At the end of each drone arm, two motors stand back to back on one axis, above and below the tube. This part joins them to it.

Datum: where the rotor axis crosses the tube's axis. The tube is 50 mm outside, drawn, up to 0.15 mm over size, and ends 32 mm beyond the rotor axis. A 5.2 mm hole in one flank of it points at the datum, square to both axes. Motor seats lie 46 mm above and below. Each motor has a 38 mm spigot, 2 mm high, and four M5 screws on a 50 mm circle, at 45 degrees to the tube.

Under each motor, two 6.5 mm leads, 17 mm apart, run along the tube 38 mm from its axis. Side covers take M3 screws 36 mm above and below the axis, on faces 22.7 mm out.

Together the motors lift 500 N; each reaches 20 N m. The part must come off for repair. 400 a year.

One block milled from 7075 keeps both motor seats parallel and on one axis.

It grips the tube over 64 mm in a 50.2 mm bore, which still passes the largest drawn tube. A 2 mm slit on one flank is closed by two M5 screws, so the block can be removed. On the other flank a thicker land holds an M5 locating screw that enters the tube and keeps the motors upright.

Each seat is a pair of rails instead of a solid pad. They are 10 mm wide and 25.4 mm apart, so the leads, 23.5 mm over both, pass beneath the motor. The motor screws' threads are 12 mm deep in the rails, with 2.5 mm of metal on each side. A 38.05 mm recess centres the spigot. The rails' outer faces carry the covers' M3 threads.

CAD program (build123d, mm):

```python
"""Tip block."""

import math
from collections import namedtuple
from build123d import *

Bore = namedtuple("Bore", "at along d depth kind through")
PITCH = {3: 0.5, 4: 0.7, 5: 0.8, 6: 1.0, 8: 1.25, 10: 1.5, 14: 1.0}  # M14 is a fine thread
CLEAR = {3: 3.4, 4: 4.5, 5: 5.5, 6: 6.6, 8: 9.0, 10: 10.5}
DOWN = (0, 0, -1)
LEFT = (0, 1, 0)
BOTH = (1, -1)


def drilled(at, along, d, depth, through=True):
    return Bore(at, along, d, depth, "drill", through)


def tapped(at, along, size, depth, through=False):
    return Bore(at, along, size, depth, "tap", through)


def polar(radius, degrees):
    return radius * math.cos(math.radians(degrees)), radius * math.sin(math.radians(degrees))


ARM_D = 50
CLAMP_PLAY = 0.2
ARM_BORE = ARM_D + CLAMP_PLAY
LEAD_IN = 0.5
CORNER_R = 5.5  # inside corners left by a 10 mm cutter
SLIT = 2
KEEL_W = 18  # width over the ears of a clamp
BLOCK_L, BLOCK_D, SEAT_Z, RAIL_W = 64, 56, 46, 10
BLOCK_EAR, BLOCK_PINCH, BLOCK_LAND, RAIL_END, RAIL_STEP = 42, (22, 36), 33, 26, 30
COVER_SCREW_Z = 36
FOOT_PCD = 50
SPIGOT_D = 38
SPIGOT_H = 2
SPIGOT_SEAT = (SPIGOT_D + 0.05, SPIGOT_H + 0.5)
FOOT_SCREWS = [polar(FOOT_PCD / 2, a) for a in range(45, 360, 90)]
BLOCK_HOLES = [tapped((x, y, s * SEAT_Z), (0, 0, -s), 5, 12) for s in BOTH for x, y in FOOT_SCREWS] + [tapped((0, -BLOCK_LAND, 0), LEFT, 5, BLOCK_LAND - ARM_D / 2 + 1, True)]
BLOCK_HOLES += [b for s in BOTH for b in (drilled((s * BLOCK_PINCH[0], BLOCK_PINCH[1], KEEL_W / 2), DOWN, CLEAR[5], KEEL_W / 2, False), tapped((s * BLOCK_PINCH[0], BLOCK_PINCH[1], -SLIT / 2), DOWN, 5, (KEEL_W - SLIT) / 2, True))]
RAIL_OUT = FOOT_SCREWS[0][1] + RAIL_W / 2
BLOCK_COVER_HOLES = [tapped((0, s * RAIL_OUT, z), (0, -s, 0), 3, RAIL_W, True) for s, z in ((a, b * COVER_SCREW_Z) for a in BOTH for b in BOTH)]


def rod(at, along, d, length, mode=Mode.ADD):
    with Locations(Plane(at, z_dir=along)):
        Cylinder(d / 2, length, align=(Align.CENTER, Align.CENTER, Align.MIN), mode=mode)


def cut_holes(bores):
    """Threads stand at their major diameter; a blind one has its tapping hole three pitches deeper."""
    for b in bores:
        rod(b.at, b.along, b.d, b.depth, Mode.SUBTRACT)
        if b.kind == "tap" and not b.through:
            rod(b.at, b.along, b.d - PITCH[b.d], b.depth + 3 * PITCH[b.d], Mode.SUBTRACT)
        if b.kind == "ream" and not b.through:
            pilot, deep = round(b.d - 0.2, 1), b.depth + 1.5
            rod(b.at, b.along, pilot, deep, Mode.SUBTRACT)
            with Locations(Plane(b.at, z_dir=b.along).offset(deep)):
                Cone(pilot / 2, 0, 0.3 * pilot, align=(Align.CENTER, Align.CENTER, Align.MIN), mode=Mode.SUBTRACT)


def seat(at, along, d, depth):
    """A bore with a lead-in at its mouth."""
    rod(at, along, d, depth, Mode.SUBTRACT)
    with Locations(Plane(at, z_dir=along)):
        Cone(d / 2 + LEAD_IN, d / 2, LEAD_IN, align=(Align.CENTER, Align.CENTER, Align.MIN), mode=Mode.SUBTRACT)


def slab(x, y, z, mode=Mode.ADD):
    """A block between two limits on each axis."""
    with Locations((sum(x) / 2, sum(y) / 2, sum(z) / 2)):
        Box(abs(x[1] - x[0]), abs(y[1] - y[0]), abs(z[1] - z[0]), mode=mode)


def outline(corners):
    """A closed outline from (x, y) or (x, y, radius) corners."""
    with BuildSketch(mode=Mode.PRIVATE) as face:
        Polygon(*[c[:2] for c in corners], align=None)
        for x, y, radius in (c for c in corners if len(c) > 2):
            fillet(face.vertices().sort_by_distance((x, y, 0))[0], radius)
    one = face.sketch.face()
    return one if one.normal_at().Z > 0 else -one


def mirrored(points):
    return sorted({(a * x, b * y) for x, y in points for a in BOTH for b in BOTH})


inner, outer, corners = RAIL_OUT - RAIL_W, RAIL_OUT, []
for side, reach in ((1, BLOCK_EAR), (-1, BLOCK_LAND)):  # the clamp's ears on one side, the locating screw's land on the other
    quarter = [(reach, KEEL_W / 2), (BLOCK_D / 2, KEEL_W / 2, CORNER_R), (outer, 20, CORNER_R), (outer, SEAT_Z), (inner, SEAT_Z), (inner, BLOCK_D / 2, CORNER_R)]
    corners += [(side * y, -side * z, *r) for y, z, *r in quarter[::-1]] + [(side * y, side * z, *r) for y, z, *r in quarter]
with BuildPart() as block:
    extrude(Plane.YZ * outline(corners), BLOCK_L / 2, both=True)
    for a, b in mirrored([(1, 1)]):
        slab((a * RAIL_END, a * BLOCK_L), (-BLOCK_D, BLOCK_D), (b * RAIL_STEP, b * BLOCK_D), Mode.SUBTRACT)
    for s in BOTH:
        seat((s * BLOCK_L / 2, 0, 0), (-s, 0, 0), ARM_BORE, BLOCK_L / 2)
        rod((0, 0, s * SEAT_Z), (0, 0, -s), *SPIGOT_SEAT, Mode.SUBTRACT)
    slab((-BLOCK_L, BLOCK_L), (0, BLOCK_EAR), (-SLIT / 2, SLIT / 2), Mode.SUBTRACT)
    cut_holes(BLOCK_HOLES + BLOCK_COVER_HOLES)

result = block.part
```
